This is the top of a firefighting robot's hull, between sides whose inner faces are 997.3 mm apart. From the centre line and the deck's rear edge, the hull top runs level for 2,440 mm, then falls at 42.8° for up to 540 mm. A power pack that spans x = -235 to 402, y = 760 to 2,400 is drawn back 45 mm and lifts out through it. Two lids take M6 screws at x = -252 and 472, y = 156, 675, 1,194, 1,316, 1,835 and 2,354. The boom's pedestal, cylinder and hoses need x = -499 to -270, y = 160 to 905; the pedestal is welded along that opening's inner edge from y = 160 to 570. An M8 rest at (-384, 1,890) brings 5 kN onto two brackets beneath. Cooling air, 3.5 m³/s, leaves through a 940 × 470 mm grille centred 272 mm down the slope. The grille takes six M6 screws at x = 0 and ±455, 52 and 492 mm down the slope. A rear hood takes M6 screws at y = 20, x = 0 and ±400. Twelve a year, outdoors.

Level top and nose are one laser-cut sheet of S235, bent once with a 10 mm inside radius, so no weld runs across the knee. At 6.35 mm thick it gives an M6 thread slightly more than one diameter of depth, and the lids need no nuts.

The hatch is 700 × 2,270 mm with 30 mm corners, which leaves the pack 5 mm on its tighter side. Between hatch and boom opening only 29.5 mm of sheet remains. That is enough for the lid screws. The pedestal holds the strip up as far as y = 570; the 335 mm ahead of it span free. Reckoned with ends that can turn, they bear half a lid, 0.1 kN, at 42 MPa, but a person's 1 kN would bring some 420 MPa, and S235 yields at 235. The lid's edge there must be marked "no step". The boom opening runs out to the hull side.

In the nose a window of 880 × 410 mm lets the air out at about 10 m/s and leaves 30 mm all round for the grille to lie on.

The part in FreeCAD (millimetres):

```python
"""Deck. x = 0 is the centre line, y = 0 lies 1290 ahead of the deck's rear edge, and the level top face is at z = 1170."""

import math
import FreeCAD as App
import Part
from FreeCAD import Vector

PLATE = 6.35
LUG = 19.05
CLEAR = {3: 3.2, 6: 6.6, 8: 9, 10: 11, 12: 13.5, 16: 17.5, 20: 22}  # ISO 273
HULL_X = 505
HULL_IN = HULL_X - PLATE
BOW = 1550
DECK = 1170
NOSE_Y = 1150
NOSE_Z = 800
NOSE_ANGLE = math.degrees(math.atan2(DECK - NOSE_Z, BOW - NOSE_Y))
NOSE_L = math.hypot(DECK - NOSE_Z, BOW - NOSE_Y)
DECK_REAR = -1290
HOOD_LAP = 40
HOOD_SCREW_XS = (-400, 0, 400)
HATCH_X, HATCH_Y = (-240, 460), (-1170, 1100)
LID_LAP = 24
LID_W, LID_L = HATCH_X[1] - HATCH_X[0] + 2 * LID_LAP, (HATCH_Y[1] - HATCH_Y[0]) / 2 + LID_LAP - 1
LID_X = sum(HATCH_X) / 2
LID_YS = [sum(HATCH_Y) / 2 + way * (LID_L / 2 + 1) for way in (-1, 1)]
LID_SCREWS = (LID_W - LID_LAP, LID_L / 2 - 60, 2, 3)
GRILLE_W, GRILLE_L, GRILLE_LAP = 940, 470, 30
GRILLE_SCREWS = (GRILLE_W / 2 - 15, GRILLE_L - GRILLE_LAP, 3, 2)
BUSH_LIP = 5
FOOT_BOSS = 180
FOOT_FORK = FOOT_BOSS + 2 * BUSH_LIP + 1
ARM_X = -(HULL_IN - LUG - FOOT_FORK / 2)
WELL_Y = (-1130, -385)  # opening in the deck under the boom's foot
REST_Y = 600
NOSE = App.Placement(Vector(0, (NOSE_Y + BOW) / 2, (DECK + NOSE_Z) / 2), App.Rotation(Vector(1, 0, 0), -NOSE_ANGLE))


def bent_plate(radius):
    """The deck plate with its nose bent down. The radius is that inside the bend."""
    outer = radius + PLATE
    centre = Vector(-HULL_IN, NOSE_Y - outer * math.tan(math.radians(NOSE_ANGLE / 2)), DECK - outer)
    top = [centre + Vector(0, *polar(outer, 90 - NOSE_ANGLE * t)) for t in (0, 0.5, 1)]
    under = [centre + Vector(0, *polar(radius, 90 - NOSE_ANGLE * t)) for t in (1, 0.5, 0)]
    toe = Vector(-HULL_IN, NOSE_Y, DECK) + Vector(0, *polar(NOSE_L - 24, -NOSE_ANGLE))
    toe_under = toe - Vector(0, *polar(PLATE, 90 - NOSE_ANGLE))
    rear = Vector(-HULL_IN, DECK_REAR, DECK)
    rear_under = Vector(-HULL_IN, DECK_REAR, DECK - PLATE)
    section = Part.Wire([
        Part.LineSegment(rear, top[0]).toShape(),
        Part.Arc(*top).toShape(),
        Part.LineSegment(top[2], toe).toShape(),
        Part.LineSegment(toe, toe_under).toShape(),
        Part.LineSegment(toe_under, under[0]).toShape(),
        Part.Arc(*under).toShape(),
        Part.LineSegment(under[2], rear_under).toShape(),
        Part.LineSegment(rear_under, rear).toShape(),
    ])
    return Part.Face(section).extrude(Vector(2 * HULL_IN, 0, 0))


def grid(pattern):
    """The places of a rectangular screw pattern (step x, step y, count x, count y)."""
    step_x, step_y, count_x, count_y = pattern
    return [((i - (count_x - 1) / 2) * step_x, (j - (count_y - 1) / 2) * step_y) for i in range(count_x) for j in range(count_y)]


def polar(radius, angle):
    return radius * math.cos(math.radians(angle)), radius * math.sin(math.radians(angle))


def lid_screw_places():
    return [(LID_X + u, y + v) for y in LID_YS for u, v in grid(LID_SCREWS)]


def window(x, y, width, length, radius):
    """Cutter for a round-cornered opening in a plate whose outer face is at z = 0."""
    box = Part.makeBox(width, length, PLATE + 2, Vector(x - width / 2, y - length / 2, -PLATE - 1))
    return box.makeFillet(radius, [e for e in box.Edges if e.BoundBox.ZLength > PLATE])


def drill(x, y, diameter):
    """Cutter for a hole in a plate whose outer face is at z = 0."""
    return Part.makeCylinder(diameter / 2, PLATE + 2, Vector(x, y, -PLATE - 1))


def make_deck():
    deck = bent_plate(10)

    cuts = [window(LID_X, sum(HATCH_Y) / 2, HATCH_X[1] - HATCH_X[0], HATCH_Y[1] - HATCH_Y[0], 30)]
    # the well is open at the side of the deck
    well_right = ARM_X + FOOT_FORK / 2 + LUG
    cuts.append(Part.makeBox(well_right + HULL_IN + 1, WELL_Y[1] - WELL_Y[0], PLATE + 2, Vector(-HULL_IN - 1, WELL_Y[0], -PLATE - 1)))
    cuts += [drill(x, y, 6) for x, y in lid_screw_places() + [(x, DECK_REAR + HOOD_LAP / 2) for x in HOOD_SCREW_XS]]
    cuts.append(drill(ARM_X, REST_Y, CLEAR[8]))
    deck = deck.cut([c.translated(Vector(0, 0, DECK)) for c in cuts])

    cuts = [window(0, 0, GRILLE_W - 2 * GRILLE_LAP, GRILLE_L - 2 * GRILLE_LAP, 30)]
    cuts += [drill(x, y, 6) for x, y in grid(GRILLE_SCREWS)]
    return deck.cut([c.transformed(NOSE.toMatrix()) for c in cuts])


result = make_deck()
Part.show(result)
```
